- Closes a robot vacuum's dust bin and shuts its filter in. The owner opens it without tools.
- Datum: z from the floor, y rearward from the wheel axle, x from the middle, mm.
- Bin: inside x ±51, y 52.2 to 128, corner radius 3, rim z 70.3. The frame round the lid's place opens to x ±52.
- The robot's deck is at z 73 when the bin is in.
- Filter: soft foam frame x ±42, y 52 to 86, z 49 to 58, on ledges. Air rises through it and leaves by a front opening 38 wide, above z 59.
- Two ribs on the bin's front wall, at about x ±42 to ±44, reach back to y 54 and up to z 67.2. They close the filter's sides ahead of the lid's walls.
- The robot's air duct has a foam seal that presses on the bin's front, at y 50, and above the opening on the lid's front edge.
- A foam ring, 3 high and 2.4 wide, seals the lid to the bin's walls.
- Up to 13 kPa below atmosphere inside.
- Washed by hand; 150,000 a year.

Suction is the real load. With the air blocked, 13 kPa on 102 × 76 mm pushes the lid down with about 100 N. A 2.2 mm ABS plate takes about 7 MPa before its ribs help, and it rests on the bin's rim all round, except over the outlet.

A skirt 3 mm deep stands 1.8 mm inside the bin's walls. The 2.4 mm foam ring is squeezed by a quarter in that gap. It seals, and its grip holds the lid without a latch. Over the outlet the ring has no wall to press on; there the duct's seal closes on the lid's front edge. The deck, 0.5 mm above, keeps it shut in the robot.

Walls 2.1 mm thick at the root reach down to z 49 round the sides and back of the filter. They squeeze its frame by 0.3 to 0.4 mm, and the bin's two ribs close the 1.8 mm ahead of them, so dusty air can't pass beside it. The front is left open to the outlet. Three ribs end at z 58 and stop the filter from rising, which keeps 12 mm of air space above it.

Inside corners get a 0.75 mm radius, except the seal's seat, which stays square.

The part in CadQuery (millimetres):

```python
"""Bin lid. Plugs into the bin with its seal, and is pushed up through the outlet; the filter's foam frame is squeezed into the pocket under it, which opens to that outlet."""

import cadquery as cq

DRAFT = 0.6
BOX_Y = 50
BOX_RIM = 70.3
BOX_TOP = 72.5
LID_SEAL_T = 3
LID_SEAL_GAP = 1.8
BOX_WALL = 2.2
BIN_HALF, BIN_REAR, FILTER_HALF, FILTER_REAR, FILTER_Z, FILTER_H = 51, 128, 42, 86, 49, 9  # a bin of 390 ml, its filter included


def rect(half, y0, y1, r):
    return cq.Sketch().push([(0, (y0 + y1) / 2)]).rect(2 * half, y1 - y0).reset().vertices().fillet(r)


def inside_bin(inset):
    return rect(BIN_HALF - inset, BOX_Y + BOX_WALL + inset, BIN_REAR - inset, max(3 - inset, 0.8))


y = BOX_Y + BOX_WALL + LID_SEAL_GAP
rim = cq.Workplane("XY", origin=(0, 0, BOX_RIM))

plate = (
    cq.Workplane("XY", origin=(0, 0, BOX_TOP))
    .placeSketch(rect(BIN_HALF + 0.8, BOX_Y, BIN_REAR + 0.8, 3))
    .extrude(BOX_RIM - BOX_TOP, taper=DRAFT)
)
skirt = (
    rim.placeSketch(inside_bin(LID_SEAL_GAP)).extrude(-LID_SEAL_T)
    .cut(rim.placeSketch(inside_bin(LID_SEAL_GAP + 1.5)).extrude(-LID_SEAL_T))
)

inner, outer, back = FILTER_HALF - 0.55, FILTER_HALF + 1.55, FILTER_REAR - 0.55
rear, r = back + outer - inner, 1 + outer - inner
pocket = (
    rim.moveTo(outer, y)
    .lineTo(outer, rear - r)
    .tangentArcPoint((outer - r, rear), relative=False)
    .lineTo(r - outer, rear)
    .tangentArcPoint((-outer, rear - r), relative=False)
    .lineTo(-outer, y)
    .lineTo(-inner, y)
    .lineTo(-inner, back - 1)
    .tangentArcPoint((1 - inner, back), relative=False)
    .lineTo(inner - 1, back)
    .tangentArcPoint((inner, back - 1), relative=False)
    .lineTo(inner, y)
    .close()
    .extrude(FILTER_Z - BOX_RIM, taper=DRAFT)
)

# ribs that the filter stops on
ribs = (
    rim.pushPoints([(x, (y + 6 + FILTER_REAR) / 2) for x in (-22, 0, 22)])
    .rect(1.4, FILTER_REAR - y - 6)
    .extrude(FILTER_Z + FILTER_H - BOX_RIM, taper=DRAFT)
)


def inside_corner(edge):
    """The sharp inside corners within the skirt."""
    c = edge.Center()
    under_plate = abs(c.z - BOX_RIM) < 0.01 and abs(c.x) < BIN_HALF - 2.8 and y + 1 < c.y < BIN_REAR - 2.8
    pocket_to_skirt = abs(c.y - y - 1.5) < 0.01 and abs(c.x) < outer + 0.5 and c.z > BOX_RIM - LID_SEAL_T + 0.1
    ribs_to_pocket = back - 0.05 < c.y < back + 0.25 and abs(c.x) < 23 and c.z > FILTER_Z + FILTER_H - 0.1
    return under_plate or pocket_to_skirt or ribs_to_pocket


lid = plate.union(skirt).union(pocket).union(ribs)
lid = lid.edges().filter(inside_corner).fillet(0.75)  # the seal's seat stays square

result = lid
```
